A hollow robot joint needs a link that carries its output's rotation to an encoder at the back and lets cables through the middle. Datum: the shoulder in the output flange, distances backward, mm.

1. Flange: bore 15.01, running 6 forward of the shoulder, with a lead-in of 0.5 at its mouth; the link is fixed here for good.
2. Motor shaft around it: bore 19, from 0.5 to 122.5, at up to 3,000 rpm.
3. Bearing in the shaft: bore 15, from 122.5 to 126.5.
4. Circuit board: bore 18, from 130.5 to 132.1.
5. Encoder ring: bore 15, from 136 to 140, held by a set screw, 18 g.
6. Inside: cables 9 wide side by side, and a bush of 13 outside diameter at the rear mouth.
7. With the ring off, flange and link must draw out forward together.

It turns at 25 rpm. 150 a year.

Drawn 6061 tube, 16 outside and 13 inside, already fits the job. It leaves 1.5 mm to the fast shaft all round, and its bore takes the bush and the cables. Only the ends need turning, in a collet.

Both ends are brought to 14.99 mm, which leaves a wall of 1 mm. The front end is bonded into the flange, and the step at the full diameter sets the length. The flange's lead-in of 0.5 mm opens its bore to 16.01 mm at the shoulder, so a square 16 mm step, its edge broken by 0.2 mm, would find no face and slip 0.2 mm too far forward. The step is therefore a cone of 45°, 0.5 mm long, which seats in the lead-in. The rear end only slips into bearing and encoder ring, with 0.01 mm of play, so that it can be drawn out forward. The ring's set screw marks the aluminium, and on a plain end the burr would pass neither ring nor bearing. So the tube has a groove under the screw, 2.5 mm wide, turned to 14.6 mm and centred 2 mm from the rear end. It gives the burr 0.2 mm of room, and the wall there is still 0.8 mm.

The rear step stops at 121.5, 1 mm short of the bearing, so the tube never pushes on it. The whole is 146 mm long. Its load is an 18 g ring and bearing drag, so the thin ends are enough.

The part in build123d (millimetres):

```python
"""Large centre tube. z runs forward; the flange's shoulder, from which the brief measures backward, lies at z = 76.5."""

from typing import NamedTuple
from build123d import *

class Size(NamedTuple):
    """One size of joint module. z runs along its axis toward the output, x along its branch."""
    name: str
    r: float  # barrel
    front: float
    band: float
    cap_end: float
    slant: tuple  # the cap's seat: z on the axis, and angle
    branch: tuple  # radius, length
    socket_d: float
    screw: float  # thread of the three rings of screws
    lengths: tuple  # of the gear, output and radial screws
    bore: tuple  # cast diameters in the barrel and in its screw ring, and the ring's width
    window: tuple  # cable window into the branch: diameter, z
    gear_d: float  # strain wave set: outside
    gear_screws: tuple  # circle and count of its fixed and of its output screws
    gear_z: tuple  # shoulder, motor flange, adapter, flexspline flange, output bearing, circular spline
    spline: tuple  # diameters: circular spline, flexspline, roller circle
    motor: tuple  # diameters: casing, stator, air gap, rotor bore
    motor_z: tuple  # casing's back, its floor, stack from, stack to
    bearing: tuple  # number, bore, outside, width, inner ring
    retainer: float  # screw circle of the front bearing's retainer
    seal: tuple  # outside, width
    nose_seal: tuple  # between the shaft's nose and the output flange: bore, outside, width
    tube: tuple  # centre tube: outside, bore; shaft bore
    tube_bearing: tuple  # number, bore, outside, width, inner ring
    brake: tuple  # outside, length, screw circle, screw length
    rings: tuple  # encoder rings: motor, output
    board: tuple  # outside, spacer circle, spacers' length
    cap_screws: tuple  # circle, thread, and the diameters of the hollow dowel and of the pillar round each
    circlip: tuple  # DIN 471, ahead of the wave generator: groove's diameter and width, thickness, across its lugs
    core: float  # diameter of the two 48 V cores that feed it
    lead: float  # diameter of its motor lead
    ratio: int
    rating: tuple  # N m that motor and gear bear without a break, peak N m, degrees a second

    @property
    def seam(self):
        return self.front + self.band

    @property
    def head(self):
        """How far the windings stand out from the stack."""
        return self.screw

    @property
    def board_z(self):
        return self.motor_z[0] - self.board[2]

    @property
    def heads(self):
        """How far from the axis the motor's and the output's ring are read."""
        return self.rings[0] / 2 - 2, self.rings[1] / 2 - 2.5

    @property
    def bearing_z(self):
        """Where the rear and the front shaft bearing start."""
        return self.motor_z[0] + 2 * WAVE_SPRING[1], self.gear_z[1] - 6

    @property
    def shaft_z(self):
        """Rear end, start and end of the wave generator."""
        return self.motor_z[0] - self.brake[1] - 6, self.gear_z[4] - 5, self.gear_z[5] - 1

    @property
    def circlip_z(self):
        """Where its groove starts."""
        return self.shaft_z[2] - 2.3 * self.circlip[1]

    @property
    def flange_z(self):
        """The output flange's back, clear of the gear screws' heads."""
        return self.gear_z[4] + self.screw + 1.5

    @property
    def tip(self):
        """The shaft's front end, inside the nose seal."""
        return self.gear_z[5] + self.nose_seal[2]

    @property
    def tube_z(self):
        """Rear end, the two steps, front end."""
        return self.board_z - BOARD_T - 8, self.shaft_z[0] + self.tube_bearing[3] + 1, self.tip + 0.5, self.seam + SPIGOT


LARGE = Size("Large", r=58, front=63, band=8.5, cap_end=-83, slant=(-46, 14.5), branch=(57, 69), socket_d=98, screw=4, lengths=(45, 25, 14),
             bore=(106, 92, 18), window=(44, -14), gear_d=110, gear_screws=((102, 12), (77, 16)), gear_z=(26, 31, 35, 38, 62, 72), spline=(85, 63, 90),
             motor=(88, 76, 46, 30), motor_z=(-24, -14, -8, 18), bearing=(6805, 25, 37, 7, 28.8), retainer=48, seal=(32, 4), nose_seal=(22, 28, 4), tube=(16, 13, 19),
             tube_bearing=(6702, 15, 21, 4, 17), brake=(56, 20, 54, 25), rings=(40, 34), board=(90, 78, 30), cap_screws=(103, 3, 7, 10), circlip=(22.9, 1.3, 1.2, 31.7),
             core=3.4, lead=5, ratio=121, rating=(140, 200, 150))
SPIGOT = 11
TRUE = 0.02  # the play in the flange's bore; half of it comes off the tube's ends
WAVE_SPRING = (0.3, 1.5, 2.5)  # behind the rear shaft bearing: strip, fitted height, width
BOARD_T = 1.6
SCREW_GROOVE = (2, 2.5, 0.4)  # under the encoder ring's set screw: its middle from the tube's rear end, width, and how far its diameter lies below the bearing's bore


def outline(points, plane=Plane.XY):
    """A sketch through corners (u, v) or (u, v, radius)."""
    if sum(a[0] * b[1] - a[1] * b[0] for a, b in zip(points, [*points[1:], points[0]])) < 0:
        points = points[::-1]
    with BuildSketch() as sketch:
        Polygon(*[p[:2] for p in points], align=None)
        for u, v, radius in (p for p in points if len(p) > 2):
            fillet(sketch.vertices().sort_by_distance((u, v))[0], radius)
    return plane * sketch.sketch


def turn(profile, mode=Mode.ADD):
    """Revolves corners (r, z) about z."""
    revolve(outline(profile, Plane.XZ), Axis.Z, mode=mode)


def stepped(outside, inside=((0,),), lead_in=0.5):
    """The section of a turned piece from its steps (d, z from, z to), outside and inside, with a lead-in on every square edge."""
    out = [(s[0] / 2, z) for s in outside for z in s[1:]]
    ends = (out[0][1], out[-1][1])
    corners = out + [(s[0] / 2, z) for s in inside for z in s[1:] or ends][::-1]
    profile = []
    for a, b, c in zip([corners[-1], *corners], corners, [*corners[1:], corners[0]]):
        before, after = Vector(b) - Vector(a), Vector(c) - Vector(b)
        if b[0] and before.normalized().cross(after.normalized()).Z > 0.9:
            size = min(lead_in, before.length * 0.4, after.length * 0.4)
            profile += [tuple(Vector(b) - before.normalized() * size)[:2], tuple(Vector(b) + after.normalized() * size)[:2]]
        else:
            profile.append(b)
    return profile


def centre_tube_profile(s):
    """Bonded into the output flange, and drawn out with it: its rear end only slips into the bearing beside the encoder ring.

    A cone seats in the lead-in of the flange's bore, and a groove keeps the set screw's burr clear of ring and bearing.
    """
    (rear, step, shoulder, front), end = s.tube_z, s.tube_bearing[1] - TRUE / 2
    (middle, width, depth), cone = SCREW_GROOVE, (s.tube[0] - end) / 2
    low, high = rear + middle - width / 2, rear + middle + width / 2
    return stepped([(end, rear, low), (s.tube_bearing[1] - depth, low, high), (end, high, step), (s.tube[0], step, shoulder), (end, shoulder + cone, front)],
                   [(s.tube[1], rear, front)], 0.2)


s = LARGE

with BuildPart() as tube:
    turn(centre_tube_profile(s))

result = tube.part
```
